- Carries the lamp, circuit board and cover of a servo motor's encoder. The board is set with the cover off.
- Datum: shaft axis and the end housing's rear face; z rearward; x right, y up, seen from the drive end.
- End housing: bore 38, 3.6 deep; M4 threads at (−35, 28) and its quarter turns; 3 mm pin at (0, −31), standing out 3.
- Turning parts: shaft 14 across to z 4.7; hub 16, then 28 from z 14.2; disc 44 across at z 16.7 to 17.7.
- Lamp at (−17.5, 0): can 4.7 across, 5 long, flange 5.4; lens 2 mm before the disc; leads go outward.
- Board: front face at z 19.7, M3 screws at radius 27.5, at 30, 150 and 270 degrees.
- Cover: bore 71, 5 deep; M4 screws at (−25, 36) and quarter turns; one way round only.
- Both joints IP67; 105 °C; 20,000 a year.

Lamp and board must line up with the disc on the shaft, so one piece carries both and is centred in the end housing's bore. It is die-cast in A380 with its posts and lamp boss, then turned on both sides.

The plate is 7.7 mm thick and eight-sided, 82 across. A 38 mm pilot centres it. A face groove 1.15 deep squeezes a 1.5 mm O-ring by 23 %, and the 71 mm spigot for the cover has the same squeeze. The shaft passes a 15 mm hole with 0.5 mm all round.

Three posts rise to the board. Ribs tie them to the rim, since they are slender. The lamp's boss ends 1 mm short of the hub's flange, and a slot in it lets the leads out sideways.

The base has its own four screws, so it stays put while the board is set. The cover's screws thread into it. A pin pressed in at (−11, 37.6) breaks the four-way symmetry and keys the cover.

The part in build123d (millimetres):

```python
"""Encoder base. Z is 0 at the motor's mounting face and runs toward the drive end; the brief's z is 0 at -102.3 here and runs the other way."""

import math
from build123d import *

BRACKET_REAR = -102.3
BASE_REAR = -110
SPIGOT_L = 4.5
PLAY = 0.04  # taken off every spigot and pilot
GRIP, SLIP = 0.02, 0.1  # dowels and keys: under size where they are pressed in, over size where they slide in
LEAD_IN = 0.5
CORD, GROOVE_W, GROOVE_DEPTH, GROOVE_START = 1.5, 2, 1.15, 1.2  # O-rings, squeezed by 23 %
DRAFT, CORE_DRAFT, STOCK = 1, 3, 0.5  # die castings: draft outside and on cores, where a call gives no other; left for machining
CLEAR = {3: 3.4, 4: 4.5, 6: 6.6}
PITCH = {3: 0.5, 4: 0.7, 6: 1, 8: 1.25}
BASE_PILOT_D = 38
BASE_PILOT_L = 2.5
BASE_DOWEL = (0, -31)
BASE_DOWEL_D = 3
BASE_DOWEL_DEPTH = 3.5
OCTAGON, OCTAGON_CUT = 82, 13
BASE_SCREW = (-35, 28)
COVER_SCREW = (-25, 36)
CUP_BORE = 71
COVER_DOWEL, COVER_DOWEL_L, COVER_DOWEL_OUT = (-11, 37.6), 10, 6  # a cover that is turned wrongly stops on it, before spigot and screws catch
BASE_FLOOR, BASE_ROOM_D, BASE_RING_D, SHAFT_PASS_D = -106, 63, 74, 15
TRACK_R = 17.5
LED_SEAT_D, LED_SEAT, LED_BOSS_END = 5.9, -112, -115.5  # takes the largest TO-46 flange; its tab lies in the way for the leads
ENCODER_BOARD_Z = -122
POST_R, POST_D, POST_ANGLES = 27.5, 6.5, (30, 150, 270)
LED_SLOT = (6, 4, 4)  # way for the LED's leads: length, width, depth under its seat


def tan(degrees):
    return math.tan(math.radians(degrees))


def polar(r, degrees):
    return (r * math.cos(math.radians(degrees)), r * math.sin(math.radians(degrees)))


def pinwheel(point):
    """Four places, a quarter turn apart."""
    x, y = point
    return [(x, y), (y, -x), (-x, -y), (-y, x)]


def level(z):
    return Plane.XY.offset(z)


def turned_body(profile, rounds=()):
    """A half section [(radius, z), ...] revolved about Z; rounds: (index of a corner, radius)."""
    with BuildPart(mode=Mode.PRIVATE) as body:
        with BuildSketch(Plane.XZ) as section:
            Polygon(*profile, align=None)
            for index, radius in rounds:
                fillet(section.vertices().sort_by_distance((*profile[index], 0))[0], radius)
        revolve(axis=Axis.Z)
    return body.part


def pin(d, start, end, draft=CORE_DRAFT):
    """A boss or a core pin: d across at start, tapering toward end."""
    return turned_body([(0, start), (d / 2, start), (d / 2 - abs(end - start) * tan(draft), end), (0, end)])


def drafted(outline, start, end, angle=DRAFT):
    """A prism on outline, which has its size at start and tapers toward end."""
    way = (0, 0, math.copysign(1, end - start))
    with BuildPart(mode=Mode.PRIVATE) as prisms:
        for face in outline.faces():
            prism = extrude(level(start) * face, amount=abs(end - start), dir=way, mode=Mode.PRIVATE).solid()
            add(prism.draft(prism.faces().filter_by(Plane.XY, reverse=True), Plane((0, 0, start), z_dir=way), angle))
    return prisms.part


def drilled(d, start, end):
    """A blind hole from start to end, with the drill's point."""
    return turned_body([(0, start), (d / 2, start), (d / 2, end), (0, end + math.copysign(d / 2 * tan(31), end - start))])


def tapped(size, start, end):
    """A thread from start to end, in a hole drilled 1.5 pitches deeper."""
    way, core = math.copysign(1, end - start), (size - PITCH[size]) / 2
    floor = end + way * 1.5 * PITCH[size]
    return turned_body([(0, start), (size / 2, start), (size / 2, end), (core, end), (core, floor), (0, floor + way * core * tan(31))])


def spigot_profile(d, face, way):
    """From a spigot's root to its end: O-ring groove and lead-in."""
    r, groove = (d - PLAY) / 2, d / 2 - GROOVE_DEPTH
    steps = [(r, 0), (r, GROOVE_START), (groove, GROOVE_START), (groove, GROOVE_START + GROOVE_W), (r, GROOVE_START + GROOVE_W), (r, SPIGOT_L - LEAD_IN), (r - LEAD_IN, SPIGOT_L)]
    return [(radius, face + way * s) for radius, s in steps]


def octagon_outline():
    with BuildSketch(mode=Mode.PRIVATE) as outline:
        Rectangle(OCTAGON, OCTAGON)
        chamfer(outline.vertices(), OCTAGON_CUT)
        fillet(outline.vertices(), 2)
    return outline.sketch


SMALL_THREAD = 6.6
POSTS = [polar(POST_R, angle) for angle in POST_ANGLES]
LED_SPOT = (-TRACK_R, 0)


def base_casting():
    face, rear, spigot_end = BRACKET_REAR + STOCK, BASE_REAR - STOCK, BASE_REAR - SPIGOT_L - STOCK
    pilot_end, room = BRACKET_REAR + BASE_PILOT_L + STOCK, BASE_ROOM_D / 2
    with BuildPart() as casting:
        add(drafted(octagon_outline(), rear, face, 1.5))
        add(pin(BASE_PILOT_D + 2.6 * STOCK, BRACKET_REAR, pilot_end, 2))
        add(pin(CUP_BORE + 2.6 * STOCK, BASE_REAR, spigot_end, 2))
        add(turned_body([(0, spigot_end), (room + 0.5, spigot_end), (room, BASE_FLOOR), (0, BASE_FLOOR)], [(2, 1.5)]), mode=Mode.SUBTRACT)
        with PolarLocations(POST_R, len(POSTS), POST_ANGLES[0]):  # posts for the board
            add(pin(POST_D + 1, BASE_FLOOR + 1, ENCODER_BOARD_Z - STOCK, 1.5))
        with PolarLocations(room - 0.5, len(POSTS), POST_ANGLES[0]):  # which ribs tie to the rim
            add(drafted(Face.make_rect(5, POST_D - 1), BASE_FLOOR + 1, spigot_end, 1.5))
        with Locations(LED_SPOT):
            add(pin(9, BASE_FLOOR + 1, LED_BOSS_END, 1.5))
        add(pin(SHAFT_PASS_D - 2 * STOCK, pilot_end, BASE_FLOOR), mode=Mode.SUBTRACT)
    return casting.part


def base_front_profile():
    """Face with its O-ring groove, and the pilot, from the corners inward."""
    pilot, ring, end = (BASE_PILOT_D - PLAY) / 2, BASE_RING_D / 2 + (CORD - GROOVE_W) / 2, BRACKET_REAR + BASE_PILOT_L
    return [(OCTAGON * 0.65, BRACKET_REAR), (ring + GROOVE_W, BRACKET_REAR), (ring + GROOVE_W, BRACKET_REAR - GROOVE_DEPTH), (ring, BRACKET_REAR - GROOVE_DEPTH), (ring, BRACKET_REAR),
            (pilot, BRACKET_REAR), (pilot, end - LEAD_IN), (pilot - LEAD_IN, end)]


with BuildPart() as base:
    add(base_casting())
    add(turned_body([*base_front_profile(), (SHAFT_PASS_D / 2, BRACKET_REAR + BASE_PILOT_L), (SHAFT_PASS_D / 2, ENCODER_BOARD_Z), (BASE_ROOM_D / 2, ENCODER_BOARD_Z), (BASE_ROOM_D / 2, BASE_REAR - SPIGOT_L),
                     *spigot_profile(CUP_BORE, BASE_REAR, -1)[::-1], (OCTAGON * 0.65, BASE_REAR)]), mode=Mode.INTERSECT)
    for spots, d in ((pinwheel(BASE_SCREW), CLEAR[4]), (pinwheel(COVER_SCREW), 4)):
        with Locations(*spots):
            add(pin(d, BRACKET_REAR, BASE_REAR, 0), mode=Mode.SUBTRACT)
    with Locations(BASE_DOWEL):
        add(drilled(BASE_DOWEL_D + SLIP, BRACKET_REAR, BRACKET_REAR - BASE_DOWEL_DEPTH), mode=Mode.SUBTRACT)
    with Locations(COVER_DOWEL):
        add(drilled(BASE_DOWEL_D - GRIP, BASE_REAR, BASE_REAR + COVER_DOWEL_L - COVER_DOWEL_OUT + LEAD_IN), mode=Mode.SUBTRACT)
    with Locations(*POSTS):
        add(tapped(3, ENCODER_BOARD_Z, ENCODER_BOARD_Z + SMALL_THREAD), mode=Mode.SUBTRACT)
    with Locations(LED_SPOT):
        add(pin(LED_SEAT_D, LED_BOSS_END, LED_SEAT, 0), mode=Mode.SUBTRACT)
    with BuildSketch(level(LED_BOSS_END)):
        with Locations((LED_SPOT[0] - LED_SLOT[0] / 2, 0)):
            SlotCenterToCenter(*LED_SLOT[:2])
    extrude(amount=LED_SEAT + LED_SLOT[2] - LED_BOSS_END, mode=Mode.SUBTRACT)

result = base.part
```
